Under the table of a laser cutter, a roof-shaped steel guard shields an air duct from slag and the spent beam, and this part holds the guard up on the duct. Take the middle of the duct's flat top as datum: the duct's sides are at ±125 mm, and 20 mm cable pipes run beside it, centred at ±150 mm and 4 mm below the datum. The guard's underside falls at 40° each way from a ridge 168 mm up to eaves at ±185 mm, with a 5 mm bend radius at the ridge. The guard weighs 17 kg, rests on two of these parts, takes falling offcuts and must lift off by hand when worn. We need 1,800 a year.

The part has to carry the guard and keep it central, yet let go when someone lifts. A flat plate standing across the duct does both. Its lower edge rests on the duct's top, and a leg at each side drops 12 mm past the corner with 1 mm of play. Gravity holds it, so there are no screws to clog with slag.

Each leg is 12 mm wide and ends at ±138 mm, which leaves 2 mm to the cable pipe. The upper edges follow the guard's 40° slopes, where they are welded. The peak is cut off flat, 20 mm wide, to stay clear of the bend inside the ridge.

I use 4 mm S235 plate, laser-cut in one pass with no folds. The static load is only about 83 N on each part; the thickness is there for heat, knocks and an easy weld. The plate just keeps its mill scale, since paint would burn.

The model, in build123d:

```python
"""Ridge gable. Sits astride the duct."""

import math
from build123d import *

FRONT, REAR, SIDE = 2300, -2300, 1200
HEM, WAIST, BROW, TOP = 250, 540, 617, 835
SEAM = 2150
RECESS = 15
SHEET = 2
THICK_SHEET = 3
PLATE = 15
BAND_Y = SIDE - RECESS
BAND_Z = (500, 655)
BALL_YS = (-645, -215, 215, 645)
COVER_POST_XS = [-1980 + 440 * k for k in range(10)]
COVER_POST_Y, FRONT_RIB_YS = (1165, BAND_Y - SHEET), (*BALL_YS, -820, 820)
ZONE = 1135
LEG = 160
LEG_Y = 1060
LEG_Z = 80
FRAME_X = (REAR + SHEET, 2200)
INNER = 840
TUBE = 200
LOW_TUBE_W = 300
FLAT_TUBE = 100
TIE_XS = [2070 - ZONE * k for k in range(4)]
STATIONS = TIE_XS + [FRAME_X[0] + TUBE / 2]
ZONE_XS = [x - ZONE / 2 for x in TIE_XS[:3]]
UPPER_CROSS_XS = [FRAME_X[1] - FLAT_TUBE / 2, -1410, FRAME_X[0] + FLAT_TUBE / 2]
FRAME_LOW = LEG_Z + LEG
LEDGE = FRAME_LOW + FLAT_TUBE
FRAME_TOP = 740
RAIL_Z = 756
SHIELD_Z = (600, 850)
SHIELD_GAP = 10
HOPPER_MOUTH = (290, 255)
DUCT_HALF = 125
DUCT_H = 190
DUCT_ROOF = LEDGE + SHEET + DUCT_H
RIDGE_T = 4
RIDGE_PITCH = 40
EAVES = (185, 545)
HANDLE_W = 30
HANDLE_LINE = [(-995, 88), (-1340, HANDLE_W / 2), (-1470, 35)]  # hook, knee on the floor, grip
SERVICE_X = (-2260, -1345)
SERVICE_Y = (300, 800)
PUMP_Y = -420
PUMP_SHELF_Z = 600
BLOCK_25 = (48, 84, 40, 5.5, 35, 6)
BLOCK_15 = (34, 61, 28, 4.3, 26, 4)
Y_BLOCK_XS = (1100, 1580)
ALU_PLATE = 18
SEAT_X = (1000, 1620)
SEAT_Y = (860, 1158)
UPRIGHT_XS = (1395, 1585)
SEAT_Z = RAIL_Z + BLOCK_25[2]
SEAT_TOP = SEAT_Z + ALU_PLATE
WEB_X = (Y_BLOCK_XS[0] + 30, Y_BLOCK_XS[1] - 30)
WEB_Y = 909
BEAM_X = 1490
BEAM_Z = (955, 1130)
BEAM_W = 180
BEAM_FOOT = 252
BEAM_SEAT = 6
HOOD_SEAM = 1375
HOOD_STEP = (1160, 1135)
HOOD_Y = SEAT_Y[1] + SHEET
HOOD_FRONT = BEAM_X - BEAM_FOOT / 2 - 1
CARRIAGE_Y = -280
BEAM_FACE = BEAM_X + BEAM_W / 2 + BEAM_SEAT
SADDLE_Z = BEAM_Z[1] + BEAM_SEAT + BLOCK_25[2]
SADDLE_TOP = SADDLE_Z + ALU_PLATE
BOX_HALF = 150
BOX_X = (935, 1750)
BOX_Z = (946, 1547)
CARRIAGE_HALF = BOX_HALF - SHEET
GUSSET_T = 12
BODY_X = BEAM_FACE + BLOCK_25[2]
BODY_FACE = BODY_X + ALU_PLATE
BODY_Z = (960, 1485)
RIB_H = 17
SCREW_X = BODY_FACE + 25
SLIDE_X = BODY_FACE + RIB_H + BLOCK_15[2]
SLIDE_FACE = SLIDE_X + PLATE
SLIDE_Z = (1050, 1345)
MAST_Z = (1295, 1768)
X_CHAIN = (82, 60, 110, 150, 19)
Z_CHAIN = (62.5, 52, 80, 200, 15)
Y_CHAIN_Y = 1103
X_CHAIN_X, X_CHAIN_END, X_CHAIN_RUN = 1075, CARRIAGE_Y - BOX_HALF - 45, 455
Z_CHAIN_END, Z_CHAIN_RUN, CHAIN_FLOOR = 1755, 65, 4
POST_AT = (2285, 1280)
POST_Z = (235, 835)
UP, DOWN, FORE, AFT, FAR, NEAR = (0, 0, 1), (0, 0, -1), (1, 0, 0), (-1, 0, 0), (0, 1, 0), (0, -1, 0)


def slope(degrees):
    return math.tan(math.radians(degrees))


def frame(at, z=UP, x=None):
    return Location(Plane(at, x_dir=x, z_dir=z))


def about(middle, half):
    return middle - half, middle + half


def under_ridge(y):
    return y, EAVES[1] + (EAVES[0] - abs(y)) * slope(RIDGE_PITCH)


def chain_tail(chain, run):
    """A chain starts at its moving pin, runs along x, and bends toward -z; this is the x of its fixed pin."""
    pitch, _, _, radius, links = chain
    return 2 * run + math.pi * radius - pitch * links


def chain_ends(place, chain, run, inside):
    """The mounting faces of the fixed and the moving end bracket; the moving one may lie inside the loop."""
    lift = chain[1] / 2 + CHAIN_FLOOR
    moving = frame((0, 0, -lift), UP, AFT) if inside else frame((0, 0, lift), DOWN, AFT)
    return [place * frame((chain_tail(chain, run), 0, -2 * chain[3] - lift), UP, AFT), place * moving]


X_CHAIN_AT = frame((X_CHAIN_X, X_CHAIN_END, HOOD_STEP[1] + SHEET + CHAIN_FLOOR + X_CHAIN[1] / 2 + 2 * X_CHAIN[3]), UP, NEAR)
Z_CHAIN_AT = frame((SLIDE_FACE + THICK_SHEET + CHAIN_FLOOR + Z_CHAIN[1] / 2, CARRIAGE_Y, Z_CHAIN_END), FORE, UP)
X_CHAIN_ENDS = chain_ends(X_CHAIN_AT, X_CHAIN, X_CHAIN_RUN, True)
Z_CHAIN_ENDS = chain_ends(Z_CHAIN_AT, Z_CHAIN, Z_CHAIN_RUN, True)
SHELF_Z, CHAIN_POST_X = X_CHAIN_ENDS[1].position.Z, Z_CHAIN_ENDS[0].position.X
BAY_FRONT = UPPER_CROSS_XS[1] - FLAT_TUBE / 2
DATUM = {
    "lower tube": Pos(0, INNER + LOW_TUBE_W / 2, FRAME_LOW + FLAT_TUBE / 2),
    "top tube": Pos(0, INNER + TUBE / 2, FRAME_TOP - TUBE / 2),
    "lower cross tube": Pos(STATIONS[3], 0, FRAME_LOW + FLAT_TUBE / 2),
    "upper cross tube": Pos(UPPER_CROSS_XS[1], 0, FRAME_TOP - TUBE / 2),
    "leg": Pos(STATIONS[0], LEG_Y, LEG_Z),
    "cover post": Pos(COVER_POST_XS[0], COVER_POST_Y[1], HEM + SHEET),
    "front rib": Pos(FRAME_X[1], FRONT_RIB_YS[0], HEM + SHEET),
    "shield": Pos(ZONE_XS[0], INNER - SHIELD_GAP, SHIELD_Z[0]),
    "hopper": Pos(ZONE_XS[0], INNER, HOPPER_MOUTH[1]),
    "duct": Pos(0, 0, LEDGE),
    "service plate": Pos(SERVICE_X[0], SERVICE_Y[0], LEDGE),
    "pump shelf": Pos(BAY_FRONT, PUMP_Y, PUMP_SHELF_Z),
    "ridge": Pos(0, 0, DUCT_ROOF),
    "handle": Pos(0, *HANDLE_LINE[0]),
    "trough": Pos(0, Y_CHAIN_Y, LEDGE),
    "upper panel": Pos(0, SIDE, BROW),
    "lower panel": Pos(0, SIDE, HEM),
    "band": Pos(0, BAND_Y - SHEET / 2, BAND_Z[0]),
    "rear cover": Pos(REAR, 0, HEM),
    "rear deck": Pos(UPPER_CROSS_XS[1], 0, FRAME_TOP),
    "skirt": Pos(FRONT, 0, HEM),
    "brow": Pos(FRONT, 0, BROW),
    "front deck": Pos(SEAM, 0, TOP),
    "light": Pos(0, 0, WAIST),
    "seat base": Pos(SEAT_X[0], SEAT_Y[0], SEAT_Z + ALU_PLATE / 2),
    "seat upright": Pos(UPRIGHT_XS[0], SEAT_Y[1], SEAT_TOP),
    "seat web": Pos(WEB_X[0], WEB_Y, SEAT_TOP),
    "seat top": Pos(BEAM_X, SEAT_Y[1], BEAM_Z[0] - ALU_PLATE / 2),
    "beam": Pos(BEAM_X, 0, BEAM_Z[0]),
    "hood side": Pos(SEAT_X[0], SEAT_Y[1] + SHEET / 2, SEAT_Z),
    "hood inner side": Pos(SEAT_X[0], SEAT_Y[0] - SHEET / 2, SEAT_Z),
    "hood front": Pos(HOOD_FRONT - SHEET / 2, sum(SEAT_Y) / 2, SEAT_TOP),
    "hood wrap": Pos(SEAT_X[0], sum(SEAT_Y) / 2, SEAT_TOP),
    "end cap": Pos(HOOD_SEAM, HOOD_Y, TOP),
    "tray": Pos(SEAT_X[0], 0, HOOD_STEP[1]),
    "saddle": Pos(BODY_X, CARRIAGE_Y, SADDLE_Z),
    "gusset": Pos(BODY_X, CARRIAGE_Y + CARRIAGE_HALF - GUSSET_T / 2, SADDLE_TOP),
    "body": Pos(BODY_X, CARRIAGE_Y, BODY_Z[0]),
    "motor plate": Pos(SCREW_X, CARRIAGE_Y, BODY_Z[1]),
    "slide": Pos(SLIDE_X, CARRIAGE_Y, SLIDE_Z[0]),
    "mast": Pos(SLIDE_FACE, CARRIAGE_Y, MAST_Z[1]),
    "box": Pos(BOX_X[1], CARRIAGE_Y, BOX_Z[1]),
    "shelf": Pos(X_CHAIN_X, CARRIAGE_Y - BOX_HALF, SHELF_Z),
    "chain post": Pos(CHAIN_POST_X, CARRIAGE_Y, BOX_Z[1]),
    "console flange": Pos(STATIONS[0] + LEG / 2, LEG_Y, LEG_Z),
    "console arm": Pos(*POST_AT, POST_Z[0]),
}


def across(axis, at):
    return {"X": Plane.YZ.offset(at), "Y": Plane.XZ.offset(-at), "Z": Plane.XY.offset(at)}[axis]


def prisms(axis, outlines, span, mode=Mode.ADD, radius=0):
    """Outlines in the other two coordinates, extruded along the axis."""
    with BuildSketch(across(axis, min(span))) as sketch:
        add([Face(Wire.make_polygon(outline)) for outline in outlines])
        if radius:
            fillet(sketch.vertices(), radius)
    extrude(sketch.sketch, max(span) - min(span), dir={"X": FORE, "Y": FAR, "Z": UP}[axis], mode=mode)


def prism(axis, outline, span, mode=Mode.ADD, radius=0):
    prisms(axis, [outline], span, mode, radius)


def own(built, place):
    """The piece about its own datum."""
    return Part([solid.moved(place.inverse()) for solid in built.solids()])


leg, foot = DUCT_HALF + 13, DUCT_ROOF - 12
half = [(DUCT_HALF + 1, DUCT_ROOF), (DUCT_HALF + 1, foot), (leg, foot), under_ridge(leg), under_ridge(10)]
with BuildPart() as p:
    prism("X", half + [(-y, z) for y, z in half[::-1]], about(0, RIDGE_T / 2))

result = own(p, DATUM["ridge"])
```
